This wheel makes a 3.5:1 reduction in a servo. Its driver is a case-hardened pinion with 10 teeth, module 0.4 and profile shift +0.4, 9.0 mm away. Tooth force at stall is 144 N, and about 46 N in normal running.

It sits on the next pinion and must turn with it at 1.0 N m. Over the top 2.0 mm that pinion's 10 teeth, module 0.5, are ground down to 5.2 mm across the tips.

Room is tight. Measured from the wheel's lower face, other gears turn below -0.45, the driver's bush flange hangs at 2.25, and the driver's teeth span -0.45 to 2.15. On the far side a 6.6 mm shaft stands 10.75 mm from the wheel's axis. Grease is present. Build rate 20,000 a year.

Contact pressure decides the steel. At stall 144 N is 153 N along the line of action, and on a 2 mm face the flanks see 0.418 × √(153 × 206,000 / (2 × 0.53)) = 2280 MPa, or about 1300 MPa running. Tempered steel would pit, so the wheel is 16MnCr5, blanked, broached, hobbed and case-hardened like its driver.

It has 35 teeth with a shift of -0.4, which keeps the 9.0 mm centres. The tips then measure 14.48 mm across and pass the neighbouring shaft by 0.2 mm. The 2 mm face fills the pinion's seat and leaves 0.25 mm under the driver's bush flange.

The hole repeats the pinion's tooth form at 5.18 mm, a press of 0.02 mm on the tips. The press centres the wheel and holds it axially; the teeth carry the torque.

The part in CadQuery (millimetres):

```python
"""Third wheel."""

from math import acos, cos, degrees, pi, radians, sin, tan
import cadquery as cq

PRESS_METAL = 0.02
BOND_GAP = 0.03
SHIFT, BACKLASH, PRESSURE_ANGLE, ROOT_RADIUS = 0.4, 0.02, 20, 0.3  # the last in modules
THIRD_WHEEL = (0.4, 35, -SHIFT)
THIRD_PINION = (0.5, 10, SHIFT)
THIRD_FACE = 2
THIRD_STUB = (5.2, 4.5, -PRESS_METAL)


def polar(radius, angle):
    return radius * cos(radians(angle)), radius * sin(radians(angle))


def tip_d(gear):
    module, teeth, shift = gear
    return module * (teeth + 2 + 2 * shift)


def gear_profile(gear, backlash=BACKLASH, rounded=False):
    """Involute spur teeth, the first on +x; rounded: with the fillets that the hob leaves at their roots."""
    module, teeth, shift = gear
    angle = radians(PRESSURE_ANGLE)
    pitch, tip = module * teeth / 2, tip_d(gear) / 2
    base, root = pitch * cos(angle), tip - 2.25 * module

    def half(radius):
        roll = acos(min(base / radius, 1))
        return degrees((module * (pi / 2 + 2 * shift * tan(angle)) - backlash) / (2 * pitch) + tan(angle) - angle - tan(roll) + roll)

    foot = root + rounded * ROOT_RADIUS * module
    start = max(base, foot)
    middle, toe = (3 * start + 2 * tip) / 5, half(start) + degrees(foot / root - 1)
    if rounded:
        # the fillet is tangent to the root circle and ends at the foot of the flank
        rise, run = polar(foot, toe - half(start))
        rise -= root
        fillet = (rise**2 + run**2) / (2 * rise)

    step = 360 / teeth
    profile = cq.Workplane("XY").moveTo(*polar(root, -toe))
    for at in (k * step for k in range(teeth)):
        if rounded:
            profile = profile.radiusArc(polar(foot, at - half(start)), fillet)
        if start > foot:
            profile = profile.lineTo(*polar(start, at - half(start)))
        profile = (
            profile.threePointArc(polar(middle, at - half(middle)), polar(tip, at - half(tip)))
            .threePointArc(polar(tip, at), polar(tip, at + half(tip)))
            .threePointArc(polar(middle, at + half(middle)), polar(start, at + half(start)))
        )
        if start > foot:
            profile = profile.lineTo(*polar(foot, at + half(start)))
        if rounded:
            profile = profile.radiusArc(polar(root, at + toe), fillet)
        profile = profile.threePointArc(polar(root, at + step / 2), polar(root, at + step - toe))
    return profile.close()


def stub_hole(pinion, stub, depth):
    """The toothed hole of a wheel: it centres on the tips of its pinion's turned-down teeth, and retaining compound fills the flanks."""
    seat, pilot, play = stub
    return (
        gear_profile(pinion, BACKLASH - BOND_GAP)
        .extrude(depth)
        .intersect(cq.Workplane("XY").circle((seat + play) / 2).extrude(depth))
        .union(cq.Workplane("XY").circle(pilot / 2).extrude(depth))
    )


wheel = (
    gear_profile(THIRD_WHEEL, rounded=True)
    .extrude(THIRD_FACE)
    .cut(stub_hole(THIRD_PINION, THIRD_STUB, THIRD_FACE))
)

result = wheel
```
